A road wheel on a small tracked robot is held out from its swinging arm by this part, which an M4 screw clamps between arm and wheel bearing.

- Datum: the arm's outer face, which has a 4.2 mm hole. The bearing's face is 13 mm from it.
- The bearing's inner ring is 4 mm in bore and 5.6 mm outside. The part may touch that ring only; shield and outer ring begin just beyond it and turn.
- Three screw heads turn with the wheel. They fill the last 3 mm before the bearing, and their inner edges run at 5.75 mm radius.
- The wheel's load, 38 N at full spring travel, acts 10.5 mm beyond the bearing's face.
- The wheel must not lean.
- 4,000 a year.

The two ends want opposite things. At the arm the wheel's moment is 38 x 23.5 = 0.89 N m, and a wide seat resists it: a 10 mm ring sees 9 MPa of bending where a straight 5.6 mm tube would see over 70. At the bearing only 5.6 mm may touch.

So I turn a 10 mm cylinder for the first 10 mm, then a cone, then a nose of 5.6 mm for the last millimetre. The cone begins where the turning screw heads do, and even the full diameter would pass inside them by 0.75 mm.

The bore is 4.1 mm, close on the screw, which keeps the nose centred on the bearing's ring. It can't keep the wheel from leaning, as its play of 0.1 mm over 13 mm would allow 0.4 degrees. The clamped end faces do that, so they must be parallel within 0.02 mm, which across the 5.6 mm nose is 0.2 degrees. The nose's end face is small, under 9 mm², and each kilonewton of clamping puts about 115 MPa on it. The wheel's moment there, 38 x 10.5 = 0.40 N m, adds about 40 MPa. The screw therefore needs a set torque, for about 1.5 kN, which keeps the sum near 210 MPa. 6061-T6 stands that, and the part is simply turned from bar and faced to length.

CAD program (OpenSCAD, mm):

```openscad
// Wheel spacer.

$fn = 96;

SHEET = 2;
TRACK_X = 102.5;
WHEEL_GAP = 17;
INNER_X = TRACK_X - WHEEL_GAP / 2;
RACE_D = 5.6;
WHEEL_IN = INNER_X - SHEET;
SPACER_D = 10;
SPACER_NOSE = 1;
SPACER_BORE = 4.1;
MOUTH = 0.2;
PLATE_X = 71;
PLATE_OUT = PLATE_X + SHEET;
ARM_T = 4;
BUSH_PROUD = 0.4;
END_PLAY = 0.2;
SLEEVE_FOOT_T = 1.5;
ARM_X = PLATE_OUT + SLEEVE_FOOT_T + END_PLAY / 2 + BUSH_PROUD;
WHEEL_SPACER_L = WHEEL_IN - ARM_X - ARM_T;

// Revolves an outline of [diameter, height] about z.
module turned(outline) {
    rotate_extrude()
        polygon([for (p = outline) [p[0] / 2, p[1]]]);
}

// Its nose bears on the bearing's inner ring only
module axle_spacer(length, bore) {
    turned([
        [bore, 0],
        [SPACER_D, 0],
        [SPACER_D, length - 3 * SPACER_NOSE],
        [RACE_D, length - SPACER_NOSE],
        [RACE_D, length],
        [bore + 2 * MOUTH, length],
        [bore, length - MOUTH]
    ]);
}

axle_spacer(WHEEL_SPACER_L, SPACER_BORE);
```
